- Still part of an optical encoder that rides on a motor's shaft. Datum: its front face, plus to the rear.
- Bearings: two of 12 x 21 x 5 mm, 1 mm apart, from 2 to 13 mm, bonded in under 15 N of preload.
- Code disc: 33 mm, turning from 16 to 17 mm on a 22 mm table that starts at 14 mm. Its track has a radius of 14 mm.
- LED: 3 mm lens, 3.8 mm collar, base at 6.5 mm, shining rearwards through the track at 45°. Its two wires leave sideways.
- Circuit board: seat at 19 mm, three M2 screws at radius 20 mm, one at the top.
- Spring plate: on the front face, M2.5 screws at 18 mm above and below the axis. The plate's middle, 27 mm high, must flex freely.
- Room: 47.5 mm across, between two screw heads.
- Up to 3,000 rpm. 20,000 a year.

Bearings and disc need one true axis, so the body is turned from 6061-T6 bar, with the pockets milled afterwards.

It is 46 mm across and 19 mm long. The bearing seat is 21.03 mm, a slip fit for the adhesive. A lip with an 18.5 mm opening stops the front bearing's outer ring at 2 mm. Behind the bearings a 35 mm cup gives the disc 1 mm all round. The rim left outside the cup is 5.5 mm wide and takes the board's three M2 threads.

The LED sits in a 4 mm pocket from the front, 7.5 mm deep, and shines through a 3.1 mm hole into the cup. A slot 4 mm wide leads its wires out to the side.

A channel 30 mm wide and 1 mm deep crosses the front face. Only the lands above and below it touch the spring plate, so the plate's middle can flex.

CAD program (build123d, mm):

```python
"""Encoder body."""

import math
from build123d import *

DRAFT = 1.5  # degrees, where lean() is given no angle
SLIP = 0.03  # the bearing seat's clearance, on the diameter
PITCH = {2: 0.4, 2.5: 0.45, 3: 0.5, 4: 0.7, 5: 0.8, 6: 1}  # ISO coarse threads
SMALL_BEARING = (12, 21, 5, 14.9)  # 6801
SMALL_WAVE = (20.6, 18.2, 0.25, 1)  # between the encoder's outer rings; its free height is 1.75
SMALL_SPACER = (SMALL_BEARING[0], 14, SMALL_WAVE[3])  # between their inner rings
PLATE_L = 27
PLATE_TAB_R = 18
ENCODER_D = 46
ENCODER_L = 19
CHANNEL_W, CHANNEL_DEEP = PLATE_L + 3, 1  # across the body's face, so that only the plate's tabs touch it
LIP_H, LIP_D, CUP_D, TAB_TAP = CHANNEL_DEEP + 1, 18.5, 35, 5.5
FLOOR_H = LIP_H + 2 * SMALL_BEARING[2] + SMALL_SPACER[2]
TRACK_R, OPTICS_ANGLE = 14, 45
LED_HOLE_D = 3.1
LED_POCKET_D = 4
LED_POCKET = 7.5
LED_SLOT = CHANNEL_DEEP + 3
BOARD_SCREW_R = 20
BOARD_SCREW_ANGLE = 90
BOARD_TAP = 5.2
UP = (Align.CENTER, Align.CENTER, Align.MIN)


def lean(height, angle=DRAFT):
    return height * math.tan(math.radians(angle))


def polar(radius, angle):
    return radius * math.cos(math.radians(angle)), radius * math.sin(math.radians(angle))


def outline(points, plane=Plane.XY):
    """A polygon; a third number rounds that corner."""
    with BuildSketch(plane) as shape:
        Polygon(*[p[:2] for p in points], align=None)
        for x, y, radius in (p for p in points if len(p) == 3):
            fillet(shape.vertices().sort_by_distance((x, y, 0))[0], radius)
    return shape.sketch


def section(points):
    """Half of a round piece, from points (radius, z)."""
    return outline(points, Plane.XZ)


def drill_depth(d, depth):
    return round(depth + 1.5 * PITCH[d] + 0.1, 1)


def tapped(d, depth, point=140):
    """A blind tapped hole that goes down from z = 0, with its countersink and its drill's point."""
    core, floor, mouth = (d - PITCH[d]) / 2, drill_depth(d, depth), d / 2 + 0.2
    with BuildPart() as hole:
        revolve(section([(0, 0), (mouth, 0), (d / 2, -0.2), (d / 2, -depth), (core, -depth), (core, -floor), (0, -floor - lean(core, 90 - point / 2))]), Axis.Z)
    return hole.part


def facing(z, way):
    """A plane across the axis that looks to the rear (1) or the front (-1), with Y up."""
    return Plane((0, 0, z), x_dir=(way, 0, 0), z_dir=(0, 0, way))


BOARD_SCREWS = [polar(BOARD_SCREW_R, BOARD_SCREW_ANGLE + 120 * i) for i in range(3)]
OPTICS = polar(TRACK_R, OPTICS_ANGLE)
CUP_SEAT_D = SMALL_BEARING[1] + SLIP
ENCODER_BORE = [(CUP_D / 2, ENCODER_L), (CUP_D / 2, FLOOR_H), (CUP_SEAT_D / 2 + 0.3, FLOOR_H), (CUP_SEAT_D / 2, FLOOR_H - 0.3), (CUP_SEAT_D / 2, LIP_H), (LIP_D / 2, LIP_H), (LIP_D / 2, 0)]


def bored(contour):
    """The stock between a contour and the axis."""
    return section([*contour, (0, contour[-1][1]), (0, contour[0][1])])


with BuildPart() as body:
    Cylinder(ENCODER_D / 2, ENCODER_L, align=UP)
    chamfer(body.edges().filter_by(GeomType.CIRCLE), 0.3)
    revolve(bored(ENCODER_BORE), Axis.Z, mode=Mode.SUBTRACT)
    Box(2 * ENCODER_D, CHANNEL_W, CHANNEL_DEEP, align=UP, mode=Mode.SUBTRACT)
    with Locations(OPTICS):
        Hole(LED_HOLE_D / 2)
        Cylinder(LED_POCKET_D / 2, LED_POCKET, align=UP, mode=Mode.SUBTRACT)
    with PolarLocations(TRACK_R, 1, OPTICS_ANGLE):  # the way out for the LED's wires
        Box(ENCODER_D / 2, LED_POCKET_D, LED_SLOT, align=(Align.MIN, Align.CENTER, Align.MIN), mode=Mode.SUBTRACT)
    with Locations(facing(0, -1)), PolarLocations(PLATE_TAB_R, 2, 90):
        add(tapped(2.5, TAB_TAP), mode=Mode.SUBTRACT)
    with Locations(facing(ENCODER_L, 1)), Locations(*BOARD_SCREWS):
        add(tapped(2, BOARD_TAP), mode=Mode.SUBTRACT)

result = body.part
```
